At the bottom of a tap's push rod, one part must carry both the rubber washer that shuts the valve and the lip seal that times its closing. The rod's shoulder is the datum; below it the rod has a 7.5 mm M5 stud, plain for the first 2 mm. The washer, 12 mm across and 3 mm thick, lies at the datum and closes upward on a 9 mm seat edge at 2.6 mm. The lip seal is 3.5 mm high with a 10.6 mm bore, an inner lip 12.2 mm across and an outer lip of 16.2. It must work wholly inside a 16 mm damper bore, which starts 3.6 mm below the datum and has its floor at 21 mm. The stroke is up to 8 mm. Seals are changed in service, so rod and part must come apart with spanners. It lives in water at up to 65 °C; 20,000 a year.

Washer cup, stem and damper piston are one turned piece of CW617N brass, so there is one joint only, to the rod.

The cup is 12 mm wide and 2 mm deep. It holds the washer's edge and leaves 1 mm of rubber proud to meet the seat. Two flats, 14 mm apart, take a spanner.

The seal sits in a groove 11 mm across and 3.8 mm wide, so its 10.6 mm bore grips. The groove's lower edge is 7.9 mm below the datum, which puts the lip's top at 4.4 mm, inside the bore at rest. Above the groove the stem is 13 mm: enough to hold back the inner lip and leave the outer one free.

Below, the piston is 15.4 mm across, with 0.3 mm round it for the water that leaves on a push. A cone down to 10 mm lets the seal be drawn on.

It ends 12 mm below the datum, so 1 mm remains above the floor at the longest stroke. The M5 hole is blind, because an open one would let water past the seal.

CAD program (CadQuery, mm):

```python
"""Piston."""

import cadquery as cq

ROD_THREAD, ROD_PITCH, ROD_CLEAR_D, ROD_CLEAR = 5, 0.8, 5.3, 2  # the piston is counterbored past the rod's run-out
SEAT_WASHER_D = 12
CUP_RIM, CUP_LOW, CUP_AF, STEM_D, HUB_D, HUB_TOP, HUB_LOW = 2, -1.9, 14, 13, 11, -4.1, -7.9  # piston: heights from its cup's floor
DAMPER_BORE = 16
PISTON_D, PISTON_LOW, NOSE_CONE, PISTON_TAP, PISTON_DRILL = DAMPER_BORE - 0.6, -12, 3, -8.8, -10.2


def section(*outlines):
    """Half section of a round piece, from (diameter, height) corners."""
    return cq.Workplane("XZ").polyline([(d / 2, z) for outline in outlines for d, z in outline]).close()


PISTON_NOSE = [(HUB_D - 1, PISTON_LOW), (PISTON_D, PISTON_LOW + NOSE_CONE)]  # the lip seal is drawn on over this cone
PISTON_PILOT = ROD_THREAD - ROD_PITCH

hole = [(0, PISTON_DRILL), (PISTON_PILOT, PISTON_DRILL), (PISTON_PILOT, PISTON_TAP), (ROD_THREAD, PISTON_TAP),
        (ROD_THREAD, -ROD_CLEAR), (ROD_CLEAR_D, -ROD_CLEAR), (ROD_CLEAR_D, 0)]
cup = [(SEAT_WASHER_D, 0), (SEAT_WASHER_D, CUP_RIM), (PISTON_D, CUP_RIM), (PISTON_D, CUP_LOW)]
groove = [(STEM_D, CUP_LOW), (STEM_D, HUB_TOP), (HUB_D, HUB_TOP), (HUB_D, HUB_LOW), (PISTON_D, HUB_LOW)]
piston = section(hole, cup, groove, PISTON_NOSE[::-1], [(0, PISTON_LOW)]).revolve(360, (0, 0), (0, 1))

flats = (  # spanner flats
    cq.Workplane("XY")
    .workplane(offset=CUP_LOW)
    .pushPoints([(-(CUP_AF + PISTON_D) / 2, 0), ((CUP_AF + PISTON_D) / 2, 0)])
    .rect(PISTON_D, 2 * PISTON_D)
    .extrude(CUP_RIM - CUP_LOW)
)

result = piston.cut(flats)
```
